- Sits between the two ears of a scooter's folding joint and locks them at a chosen angle, in steps of 15 degrees, including dead straight.
- The two ears are the same part, turned to face each other. Each has 24 face teeth from 9.5 to 16.3 mm radius, about a fifth of which is cut away for a screw's access, with flanks at 30 degrees to the axis and tips 1.05 mm high at the outer end.
- From the joint's middle plane: the ears' mean tooth planes lie at ±5 mm, and their flat faces at ±6.4 mm. The knuckles are 35 mm across.
- An M8 bolt on the axis clamps the stack with 16 kN. To change the angle it is slackened by 2.5 mm, and the ring stays with one ear, to which it is glued.
- Moment to pass on: 215 N m.
- Rain, grit and fingers must be kept from the teeth.
- Yearly need: 30,000.

The two ears are identical, so when they face each other straight, tooth meets tooth. A ring with its own teeth on both sides, set half a pitch over, lets them lock straight and at every 15 degrees.

It carries 215 N m / 12.9 mm = 16.7 kN on each side. The clamp loads the same flanks: without friction, those that take the moment bear 16.7 kN / (2 cos 30°) + 16 kN / (2 sin 30°) = 25.6 kN, about 103 MPa on the 250 mm² that are left. Die-cast A380 yields at about 160 MPa and bears that, and the teeth come finished from the tool, which parts in the middle plane. With straight walls the bolt hole and the outer ends of the tooth gaps would grip the tool, so both have 1.5 degrees of draft, opening toward the ears. Each side has 24 teeth on mean planes 5 mm from the middle. Their overlap is 2.1 mm at most, so 2.5 mm of slack frees them.

A smooth band, 35.4 mm across and 12.2 mm wide, covers both rows of teeth. It stops 0.3 mm short of each ear, so the clamp force goes only through the flanks. These gaps keep out fingers and coarse grit, but not rain or finer grit. So they are filled at assembly: with the glue at one ear, and with waterproof grease at the other, renewed whenever the angle is changed. Inside the teeth a 3 mm web with an 8.6 mm hole centres the ring loosely on the bolt. It is tumbled, then painted with its teeth masked, and the ears' designer is asked to have their teeth masked too: the clamped bolt is stretched by less than 0.1 mm, so paint that creeps out from between the flanks would let it go slack. A thick film of glue could do the same, so the bolt must be tightened while the glue is wet, to press it out from between the flanks, and stay tight until it has set.

The model, in build123d:

```python
"""Lock ring. Its smooth band covers the teeth on both sides."""

import math
from functools import cache
from build123d import *

CAST_DRAFT = 1.5
WALL = 3
M8_HOLE = 8.4
KNUCKLE = 35
RING = 10
EAR_FACE = 6.4
TEETH, TOOTH_IN, TOOTH_OUT, TOOTH_FLANK, TOOTH_TIP, TOOTH_ROOT = 24, 9.5, 16.3, 30, 1.05, 1.35  # tip and root from the mean plane, at the outer end


def tan(degrees):
    return math.tan(math.radians(degrees))


def outline(points, radius=0):
    area = sum(a[0] * b[1] - a[1] * b[0] for a, b in zip(points, points[1:] + points[:1]))
    with BuildSketch() as s:
        Polygon(*(points if area > 0 else points[::-1]), align=None)
        if radius:
            fillet(s.vertices(), radius)
    return s.sketch


def both_sides(half):
    """The points of a half outline, and their mirror images about the y axis."""
    return half + [(-x, y) for x, y in half[::-1]]


ALONG_X = Plane.YZ


def spin(points, mode=Mode.ADD, at=(Location(),)):
    """Revolves a section of (radius, z) points, or a sketch, about the z axis of each place."""
    section = outline(points) if isinstance(points, list) else points
    body = revolve([Plane.XZ.location * f for f in section.faces()], Axis.Z, mode=Mode.PRIVATE)
    add([place * body for place in at], mode=mode)


FLIP = Rot(180, 0, 0)


@cache
def tooth_gap(outer):
    """One groove of a Hirth coupling that faces +z: its flanks and its root meet the axis in the mean plane z = 0. Its outer end leans outward by the draft."""
    def section(r):
        root, top, half = -TOOTH_ROOT * r / TOOTH_OUT, (TOOTH_TIP + 0.1) * r / TOOTH_OUT, r * tan(90 / TEETH)
        return ALONG_X.offset(r).location * Rot(CAST_DRAFT, 0, 0) * outline(both_sides([(half + z * tan(TOOTH_FLANK), z) for z in (root, top)])).face()
    return Solid.make_loft([section(r).outer_wire() for r in (TOOTH_IN - 1, outer)], ruled=True)


def face_teeth(place, outer, start=0):
    add([place * Rot(0, 0, start + k * 360 / TEETH) * tooth_gap(outer) for k in range(TEETH)], mode=Mode.SUBTRACT)


INNER_TIP = TOOTH_TIP * TOOTH_IN / TOOTH_OUT
RING_R, RING_BAND = KNUCKLE / 2 + 0.2, (TOOTH_OUT + 0.3, EAR_FACE - 0.3)  # the band's inner radius and half its width

mean, web, bore, (inside, edge) = RING / 2, WALL / 2, M8_HOLE / 2 + 0.1, RING_BAND  # the bore is narrowest at the parting
lean = edge * tan(CAST_DRAFT)
half = [(bore + web * tan(CAST_DRAFT), web), (TOOTH_IN - 2 * lean, web), (TOOTH_IN, mean + INNER_TIP), (TOOTH_OUT, mean + TOOTH_TIP), (inside, edge), (RING_R - lean, edge)]
with BuildPart() as p:
    spin(half + [(RING_R, 0)] + [(r, -z) for r, z in half[::-1]] + [(bore, 0)])
    for side in (Location(), FLIP):
        face_teeth(side * Pos(0, 0, mean), TOOTH_OUT + 0.15, 180 / TEETH)  # masked when the ring is painted

result = p.part
```
